- Drives the output gear of a high-torque servo: 4.59 N m at stall on that gear, either way.
- Output gear: 34 teeth, module 0.5, 20°, shift −0.5, 11.25 mm away. Reduction 3.09:1.
- Datum: the thrust washer that this part stands on. The output gear's teeth lie from 0.1 to 5.1 mm and float by 0.1 mm.
- Axis: a fixed, hardened Ø2.5 mm pin. The part turns on it at up to about 280 rpm.
- A thrust face closes the space at 8.1 mm.
- A wheel 2.6 mm thick must be fixed round the upper end and bring in 1.6 N m.
- Play on the pin shows up as free play at the steering arm, so keep it small.
- Gear grease; 3,000 a year.

The tooth load settles this part: 4.59 / 0.0085 = 540 N on one small gear. It is 16MnCr5, turned, hobbed, case hardened and ground.

34 / 3.09 gives 11 teeth. The shift of +0.5 avoids undercut and thickens the roots, and leaves 1.1 mm of metal between root and bore.

The full teeth run 5.35 mm up from the washer, so the output gear stays in mesh over almost its whole face as both gears float. The upper 2.6 mm is turned down to 6 mm across. What remains of the teeth there is pressed into a matching hole in the wheel and carries 1.6 N m by form, without a key.

The total length of 7.95 mm leaves 0.15 mm of end play. The bore is reamed 2.52 mm, 0.02 mm over the pin. Hardening and the press fit both move it, so it is gauged afterwards. A 0.2 mm countersink at the toothed end leads the pin in.

The model, in build123d:

```python
"""Third pinion, modelled upside down: z = 0 is the upper end, which sits in the wheel, and the end on the thrust washer is at z = 7.95."""

import math
from collections import namedtuple
from build123d import *

Stage = namedtuple("Stage", "module pinion wheel width shift thinning")
STAGE_3 = Stage(0.4, 9, 36, 2.6, 0.4, 0.01)
STAGE_4 = Stage(0.5, 11, 34, 5, 0.5, 0.01)
PRESSURE_ANGLE = 20
CENTRE_PIN_D = 2.5
PIN_PLAY = 0.02  # of the bore as reamed, which moves in the quench and closes when the wheel is pressed on
THIRD_L = 7.95
EDGE, SMALL_LEAD = 0.15, 0.2  # broken edges; countersink that leads the pin in


def polar(radius, degrees):
    return radius * math.cos(math.radians(degrees)), radius * math.sin(math.radians(degrees))


def section(points):
    """Half of a turned piece's section, from (radius, height) corners."""
    with BuildSketch(Plane.XZ) as half:
        Polygon(*points, align=None)
    return half.sketch


def pinion_tip(stage):
    return stage.module * (stage.pinion / 2 + 1 + stage.shift)


def stub_radius(stage):
    """A pinion's end is turned down to this radius and pressed into the star hole of its wheel."""
    return pinion_tip(stage) - stage.module


def gear_outline(module, teeth, shift, tip, thinning):
    """Involute teeth, the first on +x."""
    alpha = math.radians(PRESSURE_ANGLE)
    pitch = module * teeth / 2
    base, root = pitch * math.cos(alpha), pitch - module * (1.25 - shift)
    start = max(base, root)
    thickness = module * (math.pi / 2 + 2 * shift * math.tan(alpha)) - thinning

    def half_angle(radius):
        at = math.acos(min(base / radius, 1))
        return math.degrees(thickness / (2 * pitch) + math.tan(alpha) - alpha - math.tan(at) + at)

    radii = [start + (tip - start) * (k / 4) ** 1.5 for k in range(5)]
    step = 360 / teeth
    with BuildLine(mode=Mode.PRIVATE) as tooth:
        for side in (-1, 1):
            Spline(*[polar(r, side * half_angle(r)) for r in radii])
            if root < base:
                Line(polar(root, side * half_angle(base)), polar(base, side * half_angle(base)))
        ThreePointArc(polar(tip, -half_angle(tip)), (tip, 0), polar(tip, half_angle(tip)))
        ThreePointArc(polar(root, half_angle(start)), polar(root, step / 2), polar(root, step - half_angle(start)))
    with BuildSketch() as outline:
        make_face([edge.rotate(Axis.Z, k * step) for k in range(teeth) for edge in tooth.edges()])
    return outline.sketch


def pinion_outline(stage):
    return gear_outline(stage.module, stage.pinion, stage.shift, pinion_tip(stage), stage.thinning)


def pinion_blank(stage, length, stub):
    """The turned outside as (radius, height), from the stub's end at z = 0."""
    tip, low = pinion_tip(stage), stub_radius(stage)
    return [(low - EDGE, 0), (low, 2 * EDGE), (low, stub), (tip, stub), (tip, length - EDGE), (tip - EDGE, length)]


def pinion(stage, length, stub):
    with BuildPart() as gear:
        extrude(pinion_outline(stage), length)
        blank = [(r + (0.01 if r == pinion_tip(stage) else 0), z) for r, z in pinion_blank(stage, length, stub)]
        revolve(section([(0, 0), *blank, (0, length)]), Axis.Z, mode=Mode.INTERSECT)
    return gear.part


stage = STAGE_4
length = THIRD_L
stub = STAGE_3.width

bore = (CENTRE_PIN_D + PIN_PLAY) / 2
with BuildPart() as gear:
    add(pinion(stage, length, stub))
    with Locations((0, 0, length)):
        CounterSinkHole(bore, bore + SMALL_LEAD, counter_sink_angle=90)

result = gear.part
```
